This pin is the axle of a caster wheel on a rail carriage. The wheel turns on it, and the pin stays in the fork.

Measure from the wheel's middle plane. The cast iron wheel has an 8 mm reamed bore, 13.4 mm long. The fork's two cheeks are 2 mm sheet with 8.2 mm holes; their outer faces lie 9 mm either side of the middle.

The wheel carries up to 260 N and rolls slowly among dust and scale. A fitter must be able to take the wheel out with hand tools, from below the carriage. Quantity: 6,000 a year.

Even with all 260 N at mid-span between cheeks 16 mm apart, bending is 260 × 16 / 4 = 1.04 N m, or about 21 MPa in an 8 mm pin. Free-cutting steel is ample, and every surface can be turned from bar. Zinc keeps rust off.

The shank is 7.94 mm, which gives the wheel 0.06 mm of running clearance and drops easily through the cheeks. A head 12 mm across and 3 mm thick stops it against one cheek.

At the other end a 6 mm groove, 0.8 mm wide, starts 0.2 mm outside the cheek and takes a standard snap-on clip 0.7 mm thick. It pushes on from the side and comes off with a screwdriver. Another 2 mm of full diameter behind the groove backs the clip.

CAD program (CadQuery, mm):

```python
"""Caster pin."""

import cadquery as cq

FORK_SHEET = 2
FORK_GAP = 14
FORK_HALF = FORK_GAP / 2 + FORK_SHEET
edge = 0.5

result = (
    cq.Workplane("XY", origin=(0, 0, -FORK_HALF - 3))
    .circle(12 / 2)
    .extrude(3)
    .edges("%CIRCLE")
    .chamfer(edge)
    .faces(">Z")
    .workplane()
    .circle(7.94 / 2)
    .extrude(2 * FORK_HALF + 0.2)
    .faces(">Z")
    .workplane()
    .circle(6 / 2)
    .extrude(0.8)
    .faces(">Z")
    .workplane()
    .circle(7.94 / 2)
    .extrude(2)
    .faces(">Z")
    .edges()
    .chamfer(edge)
)
```
